- Holds the lower end of a vertical ball screw, and the worm gearbox that turns it, on the bed of a wire saw.
- Datum: the screw's axis on the bed's machined pad; x to the rear, y to the left, z up. The pad covers x ±100, y -140 to 20 mm.
- Bearing unit: its flange sits on top at z = 180, with a 75 mm pilot pointing down and four M10 screws on a 95 mm circle.
- Gearbox: on the same axis, feet against the plane y = -60, holes 80 wide x 70 high about z = 74. Its body is 120 mm wide in x; its motor flange, 80 mm square about y = 50, reaches x = -80. It is pushed up on to the screw from below, on the bench.
- The moving knee's wall passes at x = 95.
- Load: 9 kN peak along the screw, up or down.
- The screw is aligned with its rails at assembly and must return to that place after service.
- Dry space; 40 a year.

A bearing seat and a gearbox face at right angles, at 40 a year, suit a sand casting in grey iron with only the seats, the holes, a notch and one edge of the foot machined. The mould parts at x = 0, with 1.5° of draft.

- **Shelf:** 30 mm thick, bored 75 mm for the pilot.
- **Wall:** it stands behind the gearbox's feet and carries the shelf from one side, which leaves the other side open for the gearbox. Above the gearbox's face it is thinnest, about 23 mm on average. There 9 kN at a lever of 75 mm gives 9,000 x 75 / (124 x 23² / 6) = 62 MPa. A 20 mm rib backs the wall lower down.
- **Foot:** a notch 132 mm wide lets the 120 mm gearbox pass upward with 6 mm on each side. Its motor flange rises outside the notch, past the foot's edge. As cast, that edge lies at y = 8, with only about 2 mm between. A sand casting can stand out by as much, and the gearbox could jam there, so the edge is milled back to y = 5, which leaves 5 mm. Four M10 screws bear on spot faces 20 mm above the bed. An upward pull of 9 kN puts 9,000 x 112 / 102 = 9,880 N on the two at y = -10. Each holds down an arm of the foot, 26 mm wide and 22 mm high beside the notch, at a lever of 51 mm: 4,940 x 51 / (26 x 22² / 6) = 120 MPa. That is nearly twice the wall's stress and about half the tensile strength of EN-GJL-250, so the bracket must be cast in that grade or a stronger one.
- **Dowels:** two 8 mm holes are reamed together with the bed once the screw is aligned, so the bracket returns to the same place.

The part in CadQuery (millimetres):

```python
"""Feed bracket."""

import math
import cadquery as cq

LEAD_IN = 1
STOCK, DRAFT = 4, 1.5  # on the machined faces of castings; degrees, in sand
SIDES = (-1, 1)  # front, rear
BED_TOP = 280
FEED_SHOULDER_Z = 492
FEED_GEARBOX_Z = 354
BRACKET_FOOT = 20
BRACKET_X = 79
BRACKET_WALL = 30
BRACKET_NOTCH = 66
BRACKET_SCREWS, BRACKET_DOWELS = [(s * BRACKET_X, y) for s in SIDES for y in (-112, -10)], [(s * BRACKET_X, -80) for s in SIDES]
FK30 = dict(bore=30, square=93, flange=117, flange_t=30, pilot=75, pilot_l=32, pcd=95, hole=11, inner=66, collar=45)
WORM = dict(centres=50, foot=60, top=84, long=120, wide=85, holes=(80, 70), foot_t=7, hub=92, bore=25, flange=80, ratio=30, worm=35, wheel=64)
G14 = 13.16
G18 = 9.73
CLEAR = {3: 3.2, 4: 4.5, 5: 5.5, 6: 6.6, 8: 9, 10: 11, 12: 13.5, 16: 17.5, 20: 22}
COARSE = {3: 0.5, 4: 0.7, 5: 0.8, 6: 1, 8: 1.25, 10: 1.5, 12: 1.75, 16: 2, 20: 2.5, 30: 3.5, G18: 0.907, G14: 1.337}
BRACKET_H = FEED_SHOULDER_Z - 2 - FK30["flange_t"] - BED_TOP


def block(x0, x1, y0, y1, z0, z1):
    return cq.Workplane("XY").box(x1 - x0, y1 - y0, z1 - z0, centered=False).translate((x0, y0, z0))


def core_size(d):
    return round(d - COARSE[d], 1)


def drafted(profile, half):
    """To both sides of a parting at x = 0."""
    inset = half * math.tan(math.radians(DRAFT))
    end = profile.offset2D(-inset, "intersection")[0].moved(cq.Location((0, 0, half)))
    side = cq.Solid.makeLoft([profile, end]).moved(cq.Plane.named("YZ").location)
    return cq.Workplane(obj=side).union(cq.Workplane(obj=side.mirror("YZ")))


def outline(*corners):
    """A polygon; a third number rounds that corner."""
    points = [c[:2] for c in corners]
    if sum(a[0] * b[1] - b[0] * a[1] for a, b in zip(points, points[1:] + points[:1])) < 0:
        points.reverse()
    face = cq.Face.makeFromWires(cq.Wire.makePolygon([cq.Vector(u, v, 0) for u, v in points], close=True))
    for u, v, radius in (c for c in corners if len(c) == 3):
        corner = min(face.Vertices(), key=lambda p: math.hypot(p.X - u, p.Y - v))
        face = face.fillet2D(radius, [corner])
    return face.outerWire()


def feed_bracket_casting():
    """With its stock; the mould parts at x = 0."""
    face, pad, top, gearbox = -WORM["foot"] - 3, STOCK - WORM["foot"], BRACKET_H + STOCK, FEED_GEARBOX_Z - BED_TOP
    back, shelf, foot = face - BRACKET_WALL + 5, BRACKET_H - BRACKET_WALL, BRACKET_FOOT + STOCK
    return (
        drafted(outline((-130, -STOCK - 1), (10, -STOCK - 1), (10, foot, 6), (-130, foot, 6)), 92)
        .union(drafted(outline((pad, 10), (pad, gearbox + 46), (face, gearbox + 56), (face, shelf, 8), (57, shelf, 6), (57, top), (back, top, 12), (back, 10)), 62))
        .union(drafted(outline((back + 5, 10), (back + 5, shelf + 20), (-124, 10)), 10))  # rib
    )


def bracket_notch():
    """The gearbox passes it on its way up the screw."""
    return (
        block(-BRACKET_NOTCH, BRACKET_NOTCH, -WORM["foot"] - 1, 30, 0, BRACKET_FOOT + STOCK + 2)
        .edges("|Z and <Y")
        .fillet(6)
    )


leg = -WORM["foot"]
top_face = cq.Workplane("XY", origin=(0, 0, BRACKET_H))
gearbox_face = cq.Workplane("XZ", origin=(0, leg, FEED_GEARBOX_Z - BED_TOP))
foot_face = cq.Workplane("XY", origin=(0, 0, BRACKET_FOOT + STOCK))

bracket = (
    feed_bracket_casting()
    .intersect(block(-100, 100, -140, 70, 0, BRACKET_H))
    .cut(bracket_notch())
    .cut(block(-100, 100, 5, 30, 0, BRACKET_FOOT + STOCK + 2))  # the foot's edge, which the gearbox's motor flange passes
    .cut(block(-BRACKET_NOTCH, BRACKET_NOTCH, leg, 0, BRACKET_FOOT + STOCK, BRACKET_H - BRACKET_WALL - 12))
)
bracket = (
    bracket.copyWorkplane(top_face)
    .pushPoints([(0, 0)])
    .cskHole(FK30["pilot"], FK30["pilot"] + 2 * LEAD_IN, 90)
    .copyWorkplane(top_face)
    .polarArray(FK30["pcd"] / 2, 45, 360, 4)
    .hole(10)
)
# A blind thread, with its core hole three pitches deeper.
bracket = (
    bracket.copyWorkplane(gearbox_face)
    .rarray(*WORM["holes"], 2, 2)
    .circle(core_size(8) / 2)
    .cutBlind(16 + 3 * COARSE[8])
    .copyWorkplane(gearbox_face)
    .rarray(*WORM["holes"], 2, 2)
    .circle(8 / 2)
    .cutBlind(16)
)
bracket = (
    bracket.copyWorkplane(foot_face)
    .pushPoints(BRACKET_SCREWS)
    .cboreHole(CLEAR[10], 20, STOCK)
    .copyWorkplane(foot_face)
    .pushPoints(BRACKET_DOWELS)
    .hole(8)
)

result = bracket
```
